- One of two side plates that hold a rope sheave at the top of a survey rig's tower.
- Datum: the face toward the sheave. x runs outward from the mast's axis, y up from the centre of the tower's top bar.
- Sheave: 82 mm across, on an 8 mm pin at x 37, y 77. A second 8 mm pin at y 123 keeps a slack 4 mm rope in the groove.
- Top bar: solid aluminium, part of a welded tower. In the datum plane it fills x 102.4 to 122.9 and y -12.5 to 12.5. It runs 12° off square to this plate.
- Load: the rope pulls the sheave down with 1,530 N, half of it on this plate.
- Outdoors, in rain.
- 5 a year.

The sheave hangs 65 mm inside the bar, so the plate is a bracket in bending. I cut it by laser from 5 mm 6061, which welds to the aluminium bar.

It hooks over the bar: one edge lies on the top and another runs down the outer face, which gives two weld lines and sets the height without a jig stop. The strip on the outer face ends at the bar's underside, y -12.5. If it ran on to y -70, its last 57.5 mm would touch nothing and carry nothing. Its inner corner is left square, since a 2 mm radius there would take 2 mm off the 25 mm weld line.

The weakest section lies level, just above the bar, from the bar's inner edge to the plate's outer edge. It is 34.5 mm deep, and its middle lies 83 mm outward from the sheave's pin. There 765 N × 83 mm = 63 N m gives 64 MPa, and the downward load adds 4 MPa, 68 MPa in all. Beside a weld 6061 yields at about 110 MPa, so the plate holds.

The two weld lines, 20 and 25 mm long, take 765 N × 81 mm = 62 N m, which is up to 235 N per mm at their ends. They need a 3 mm throat on both sides of the plate, which makes 39 MPa.

Both pin holes are 8.2 mm, so the pins push in by hand. The keeper pin clears the sheave's rim by 46 - 41 - 4 = 1 mm, too little for the rope to escape. The outer edges are set back for the 12° crossing, so the plate touches the bar in its datum plane and the weld fills the small wedge behind.

The part in build123d (millimetres):

```python
"""Left rope cheek."""

import math
from build123d import *

UP = (0, 0, 1)
DOWN = (0, 0, -1)
LEAD_IN = 0.5
PIN_D = 8
POST_R = 190
POST = 40
BAR_W = 20
BAR_H = 25
BAR_N = POST_R / 2 + POST / 2 * math.sin(math.radians(60))
BAR_TOP = 1583
CHEEK_T = 5
SHEAVE_Z = 1660
SHEAVE_R = 37
SHEAVE_GAP = 20.4
ROPE_SKEW, KEEPER = 12, 46  # degrees that the plate stands off square to the bar; height of the keeper pin above the sheave's pin


def half(*points):
    """Half section about Z through (radius, z); a third number chamfers that corner."""
    path = []
    for before, point, after in zip(points[-1:] + points[:-1], points, points[1:] + points[:1]):
        here = Vector(point[0], 0, point[1])
        path += [here + (Vector(p[0], 0, p[1]) - here).normalized() * point[2] for p in (before, after)] if len(point) > 2 else [here]
    return Face(Wire.make_polygon(path))


def outline(*points):
    """Flat outline through (x, y); a third number rounds that corner."""
    face = Face(Wire.make_polygon([p[:2] for p in points]))
    for x, y, r in (p for p in points if len(p) > 2):
        face = face.fillet_2d(r, [face.vertices().sort_by_distance((x, y, 0))[0]])
    return face


def drill(places, along, d, depth, tap=0, blind=False, ream=False, bore=None, flat=False, sink=False):
    """Holes from each place. tap: the pitch; blind holes end in the drill's point unless flat; bore: (diameter, depth) of a counterbore; sink breaks the mouth's edge."""
    wall = [(bore[0] / 2, 0), (bore[0] / 2, bore[1]), (d / 2, bore[1])] if bore else [(d / 2 + LEAD_IN, 0), (d / 2, LEAD_IN)] if ream or sink else [(d / 2, 0)]
    wall.append((d / 2, depth))
    if blind and tap:
        wall += [((d - tap) / 2, depth), ((d - tap) / 2, depth + 3 * tap)]
    r, z = wall[-1]
    tool = Solid.revolve(half((0, 0), *wall, (0, z + (0.6 * r if blind and not flat else 0))), 360, Axis.Z)
    add([Plane(place, z_dir=along) * tool for place in places], mode=Mode.SUBTRACT)


n = SHEAVE_R
nose = BAR_H / 2  # the strip on the outer face ends at the bar's underside, square, for the full length of weld
skew = ROPE_SKEW
t = -SHEAVE_GAP / 2

back, face = ((BAR_N + s * BAR_W / 2 + t * math.sin(math.radians(skew))) / math.cos(math.radians(skew)) for s in (-1, 1))
top, axle = BAR_H / 2, SHEAVE_Z - BAR_TOP
with BuildPart() as cheek:
    extrude(outline((face, -nose), (face + 14, -nose, 4), (face + 14, top + 22, 20), (n + 8, axle + KEEPER + 10, 9), (n - 10, axle + KEEPER + 10, 9), (n - 15, axle - 12, 12),
                    (back, top), (face, top)), CHEEK_T, UP)
    drill([(n, axle, CHEEK_T), (n, axle + KEEPER, CHEEK_T)], DOWN, PIN_D + 0.2, CHEEK_T)

result = cheek.part
```
